A 4.8 kg battery pack lies in a robot's base under four steel strap ends, one near each corner. Something must fill the gap between strap and pack so that it neither rattles nor lifts on door sills.

- Gap: 4 mm, give or take the pack's tolerance.
- Flat underside of each strap end: 21 across the robot by 28 along it.
- The pack's top edges are rounded by 4. Its flat top begins 7 in from the strap's upright leg.
- The pack slides in and out lengthwise under the straps, so the part must stay on the strap.
- 10 to 40 °C, dry.
- 12,000 a year.

Pack height varies, so the filler has to give. I take firm foam 6 thick, which the 4 mm gap squeezes by a third. It still presses if a pack comes out somewhat low.

At 16 × 26 it stays inside the strap's 21 × 28 flat, clear of the bend, and sits over the pack's flat top, with only 0.5 past the start of its rounded edge. If the foam gives about 0.1 MPa at that squeeze, each pad presses with 416 mm² × 0.1 = 42 N. Four make some 166 N, over three times the pack's weight. The foam's real stiffness has to be measured.

An adhesive face holds it to the strap while the pack slides beneath. The corners are rounded by 2, so they are less easily peeled up. A steel-rule die cuts it from sheet in one stroke.

The model, in FreeCAD:

```python
"""Battery pad."""

import FreeCAD as App
import Part
from FreeCAD import Vector

FOAM_T = 6
PAD_SIZE = (16, 26)
CORNER_R = 2

w, h = PAD_SIZE
foam = Part.makeBox(w, h, FOAM_T, Vector(-w / 2, -h / 2, 0))
corners = [
    e for e in foam.Edges
    if abs(e.Vertexes[0].X - e.Vertexes[-1].X) < 1e-6
    and abs(e.Vertexes[0].Y - e.Vertexes[-1].Y) < 1e-6
]

result = foam.makeFillet(CORNER_R, corners)
Part.show(result)
```
